At each elbow of the robot, a turning neck of Ø70 rises out of the link's open top. Design the cover that closes the link round this neck and keeps belt dust in. Both arms use it.

Origin is the elbow axis at the level of the link's rim, with X pointing outward along the link. The rim's end is a half ring from radius 44 to 52; its flanks widen inward toward a radius of 68 at x = −75. Two M2.5 threads sit in the rim at radius 48, at ±45°. The link's long lid, 2.5 thick, ends at x = −49.

Over the rim, a Ø94 spacer turns with the neck, its underside 3.5 mm up. The cover goes on before the spacer and carries no load. It works at 1e-7 mbar and up to 80 °C, on an aluminium link. Make it for 600 a year.

The cover has to fill a 3.5 mm space under a turning spacer. I make it 2.5 thick, level with the long lid, which leaves 1 mm to the spacer. It is routed from 5052 sheet, since it carries nothing and should grow with the aluminium link.

A Ø72 hole clears the neck by 1 mm all round: small enough to hold back most dust, and wide enough that the cover drops over the neck from above.

The outside follows the link's own outline. The inner end is cut straight at x = −48.8, which leaves a 0.2 seam to the long lid. Between that end and the hole, 12.8 mm of sheet remains, so the piece is a closed ring and keeps its shape.

Two countersunk M2.5 screws hold it, in the middle of the 8 mm rim. Their heads must lie flush, because a raised cap head of 2.5 would strike the spacer.

CAD program (OpenSCAD, mm):

```openscad
// Elbow lid. X starts at the link's other axis, so the elbow axis stands at x = LINK; z = 0 is the level of the rim.

$fn = 360;

LINK = 300;
CLEAR = 2.9;  // clearance hole of an M2.5 screw
LID_T = 2.5;
LID_EDGE = 0.8;
LINK_SHAPE = [[0, 74], [225, 68], [LINK, 52]];  // place and radius of the rounds that the outline wraps
SPACER_D = 94;
ELBOW_LID_SCREWS = [for (side = [1, -1]) [LINK + 48 * cos(45), side * 48 * sin(45)]];
LID_SEAM = LINK - SPACER_D / 2 - 2;  // a link's lid ends short of the spacer, so that it comes off with the arm in place
SEAM_GAP = 0.2;
NECK_D = 70;
eps = 0.01;

// A hole down from the origin.
module drill(diameter, depth) {
    translate([0, 0, -depth - eps])
        cylinder(d = diameter, h = depth + 2 * eps);
}

module countersink(size, depth, head = 2.24) {
    sink = (head - 1) * size / 2;
    drill(CLEAR, depth);
    translate([0, 0, -sink])
        cylinder(r1 = size / 2, r2 = head * size / 2 + eps, h = sink + eps);
}

// A link's plan, straight flanks between rounds that lie along X, with its top edge chamfered.
module sheet(shape) {
    hull()
        for (round = shape)
            translate([round[0], 0, 0]) {
                cylinder(r = round[1], h = LID_T - LID_EDGE);
                cylinder(r = round[1] - LID_EDGE, h = LID_T);
            }
}

module lid(shape, screws) {
    difference() {
        sheet(shape);
        for (at = screws)
            translate([at[0], at[1], LID_T])
                countersink(2.5, LID_T);
    }
}

difference() {
    lid(LINK_SHAPE, ELBOW_LID_SCREWS);
    // the rest of the link, up to the seam
    translate([-LINK, -LINK, -eps])
        cube([LINK + LID_SEAM + SEAM_GAP, 2 * LINK, LID_T + 2 * eps]);
    translate([LINK, 0, LID_T])
        drill(NECK_D + 2, LID_T);
}
```
